A safety laser scanner sits in a steel cradle on the nose of a driverless vehicle. You are designing the shelf it stands on. If the shelf tilts, the scan plane tilts with it.

Datum: the axis of the cradle's round front, x forward, top of the shelf at z 0.
- Cradle wall: 3 mm steel, open at the back. Inside it is a half circle of radius 59 in front, then two straight sides at y ±59 going back. At the shelf's height these end at x -78.5.
- Scanner: 1.2 kg, foot 100 wide, from x -59 to x 46. It has three M5 threads, 9 deep, on a 35 radius about x -4, at 0°, 120° and 240° from the x axis. Its screws come from below.
- Someone leans on the scanner with 300 N. The shelf may then sag 0.2 at most.

The space below is open. 100 a year.

The shelf follows the wall's inside all round, so a weld can hold it on three sides: straight sides at y ±59 and a nose of radius 59. The back edge is square at x -78.5, level with the ends of the walls, so the side welds can run their full length.

It is 4 mm S235, the wall's kind of metal, for easy welding. Taken as a simple beam of 118 mm span with the 300 N in the middle, the moment is 8.9 N m. The section through the front hole is 132 mm wide, which gives 25 MPa. The sag is about 0.07 mm, and the welded edges reduce it further.

Three 5.5 mm holes match the scanner's threads. With 4 mm of plate, an M5 x 12 screw enters 8 mm, short of the bottom at 9.

A flat blank from the laser needs no bending. Welding can warp it, so the scan plane is checked after coating.

The part in FreeCAD (millimetres):

```python
"""Cradle floor, drawn in the vehicle's coordinates: the brief's datum lies at x 525, y 0, z 330."""

import math
import FreeCAD as App
import Part
from FreeCAD import Vector

CLEAR = {3: 3.4, 4: 4.5, 5: 5.5, 6: 6.6, 8: 9}
FRAME_X = 438
SKIN = 1.5
BODY_X = FRAME_X + SKIN
CRADLE_X, CRADLE_R, CRADLE_T = 525, 62, 3
CRADLE_FLOOR_T = 4
SCANNER_X = 521
SCANNER_Z = 330
SCANNER_SCREW_R = 35
SCANNER_POINTS = [(SCANNER_SCREW_R * math.cos(math.radians(a)), SCANNER_SCREW_R * math.sin(math.radians(a))) for a in (0, 120, 240)]


def drill(shape, d, depth, points):
    """Holes that enter at points, from above."""
    holes = [Part.makeCylinder(d / 2, depth, Vector(x, y, z - depth)) for x, y, z in points]
    return shape.cut(holes)


def round_nose(radius, back, z, t):
    """A plate that is square at x = back and round about the cradle's axis."""
    start = Vector(CRADLE_X, radius, z)
    end = Vector(CRADLE_X, -radius, z)
    sides = Part.makePolygon([start, Vector(back, radius, z), Vector(back, -radius, z), end])
    nose = Part.Arc(end, Vector(CRADLE_X + radius, 0, z), start).toShape()
    outline = Part.Wire(sides.Edges + [nose])
    return Part.Face(outline).extrude(Vector(0, 0, t))


floor = round_nose(CRADLE_R - CRADLE_T, BODY_X + 2 * CRADLE_T + 1, SCANNER_Z - CRADLE_FLOOR_T, CRADLE_FLOOR_T)
floor = drill(floor, CLEAR[5], CRADLE_FLOOR_T, [(SCANNER_X + x, y, SCANNER_Z) for x, y in SCANNER_POINTS])

result = floor
Part.show(result)
```
